- Closes the battery bay under a toy quadcopter and holds the cell; only a screwdriver may open it.
- Coordinates in mm: z from the ground, nose −y, origin at the craft's centre.
- Frame floor above: underside z 9.8, 0.8 thick. Its opening is 17.8 wide from y −15 to 18.2 and narrows to 15.2 at y −21.4.
- Cell: 17 × 32 × 5, 5.5 g, edges rounded 1.5, centred on y 1, underside at z 7.7. Foam presses it down. Its two 1 mm leads leave at the middle of the front end.
- Screws: 1.4 × 5, heads Ø2.7 × 1.15, driven up at (5.7, −23.6) and (−6.6, 20) into posts that start at the floor.
- It must not close when turned end for end.
- Keep at least 5 mm off the ground; grass and carpet rub here.
- Yearly need: 200,000.

This is a shallow PA6 tray, injection moulded with 0.7 walls. Its keel lies at z 7, so the cell rests on the inside at 7.7 and 7 mm of ground clearance remains. The sides slope in toward the keel, and the cell's rounded edges make room for that.

Two cross ribs, 0.7 thick, stop the cell with 0.3 of play at each end. They rise 1 mm past the rim into the frame's opening and so locate the cover too. The front rib has a 6 mm gap for the leads. Turned round, the wide rear rib lands on the floor where the opening narrows, and the front one lands on the cell, so the cover can't close.

Screw heads seat at z 8.7 in counterbores and stay 0.55 above the keel's face. The front counterbore falls in the sloping side and is left open toward it.

The part in build123d (millimetres):

```python
"""Cell cover."""

from functools import cache
from build123d import *

PLAY = 0.2  # a side, between mouldings that only locate each other
KEEL_Z = 7
FLOOR_Z = 9.8
NOSE_Y = -30.1
TAIL_Y = 25.6
BAY_X = 8.9
COVER_PLAN = [(2.9, NOSE_Y + 0.1), (7.2, -27.8), (9.7, -16), (9.7, 22), (7.6, 24.6), (5.9, TAIL_Y - 0.1)]
COVER_LEAN, COVER_RIM, COVER_WALL = [3.2, 1.8, 1.7, 1.1, 1.6, 2.4, 2.8], 0.5, 0.7
STOP_THICKNESS, STOP_TOP, STOP_GAP = 0.7, 10.8, 6  # ribs at the cell's ends; its leads pass the gap in the front one
CELL_LENGTH = 32
CELL_Y = 1
CELL_PLAY = 0.3
CLEAR_D = 1.8
COUNTERBORE_D = 3.2
POST_FRONT, POST_REAR, REAR_POST_X = -23.6, 20, 6.6
COVER_SCREWS = [(5.7, POST_FRONT), (-REAR_POST_X, POST_REAR)]
COVER_SEAT_Z = 8.7


def both_sides(half):
    """A whole outline, anticlockwise, from its +x half."""
    return [*half, *[(-x, y) for x, y in reversed(half)]]


def inset(outline, by):
    """An anticlockwise outline moved inward, with mitred corners."""
    moved = []
    for before, corner, after in zip(outline[-1:] + outline[:-1], outline, outline[1:] + outline[:1]):
        a, b = [(Vector(q) - Vector(p)).normalized() for p, q in ((before, corner), (corner, after))]
        way = Vector(-a.Y - b.Y, a.X + b.X) / (1 + a.dot(b))
        moved.append((corner[0] + by * way.X, corner[1] + by * way.Y))
    return moved


def turned(profile):
    """A solid of revolution about z from (radius, z) corners."""
    with BuildPart() as solid:
        with BuildSketch(Plane.XZ):
            Polygon(*profile, align=None)
        revolve(axis=Axis.Z)
    return solid.part


@cache
def cover_body(wall=0):
    """The keel as a solid, or with wall the room inside it."""
    outline, leans = both_sides(COVER_PLAN), COVER_LEAN + COVER_LEAN[-2:0:-1]
    with BuildPart() as body:
        with BuildSketch(Plane.XY.offset(KEEL_Z + wall)):
            Polygon(*inset(outline, wall), align=None)
        extrude(amount=FLOOR_Z - KEEL_Z - wall)
        for start, end, inward in zip(outline[-1:] + outline[:-1], outline, leans):
            along = (Vector(end) - Vector(start)).normalized()
            outward = Vector(along.Y, -along.X, -inward / (FLOOR_Z - COVER_RIM - KEEL_Z))
            split(bisect_by=Plane((*start, FLOOR_Z - COVER_RIM), z_dir=outward).offset(-wall), keep=Keep.BOTTOM)
    return body.part


@cache
def cover_screw_holes():
    """Two counterbored holes. The front one lies in the sloping side, and is open toward it."""
    with BuildPart() as holes:
        with Locations(*[(x, y, 0) for x, y in COVER_SCREWS]):
            add(turned([(0, KEEL_Z), (COUNTERBORE_D / 2, KEEL_Z), (COUNTERBORE_D / 2, COVER_SEAT_Z), (CLEAR_D / 2, COVER_SEAT_Z), (CLEAR_D / 2, FLOOR_Z), (0, FLOOR_Z)]))
        with Locations((*COVER_SCREWS[0], KEEL_Z)):
            Box(COUNTERBORE_D, COUNTERBORE_D, COVER_SEAT_Z - KEEL_Z, align=(Align.MIN, Align.CENTER, Align.MIN))
    return holes.part


@cache
def make_cell_cover():
    """The faceted keel under the cell. Its ribs stop the cell at both ends and locate it in the frame's bay; turned round, they land on the floor and the cell."""
    reach, width = CELL_LENGTH / 2 + CELL_PLAY + STOP_THICKNESS / 2, BAY_X - PLAY
    with BuildSketch() as stops:
        with Locations((0, CELL_Y + reach)):
            Rectangle(2 * width, STOP_THICKNESS)
        with Locations((0, CELL_Y - reach)):
            Rectangle(2 * (width - PLAY), STOP_THICKNESS)
            Rectangle(STOP_GAP, STOP_THICKNESS, mode=Mode.SUBTRACT)
    with BuildPart() as inside:
        with BuildSketch(Plane.XY.offset(KEEL_Z)):
            with Locations(*COVER_SCREWS):
                Circle(COUNTERBORE_D / 2 + COVER_WALL)
            with Locations(COVER_SCREWS[0]):
                Rectangle(COUNTERBORE_D, COUNTERBORE_D + 2 * COVER_WALL, align=(Align.MIN, Align.CENTER))
            add(stops.sketch)
        extrude(amount=FLOOR_Z - KEEL_Z)
        add(cover_body(COVER_WALL / 2), mode=Mode.INTERSECT)
    with BuildPart() as cover:
        add(cover_body())
        add(cover_body(COVER_WALL), mode=Mode.SUBTRACT)
        add(inside.part)
        with BuildSketch(Plane.XY.offset(FLOOR_Z)):
            add(stops.sketch)
        extrude(amount=STOP_TOP - FLOOR_Z, taper=2)
        add(cover_screw_holes(), mode=Mode.SUBTRACT)
    return cover.part


result = make_cell_cover()
```
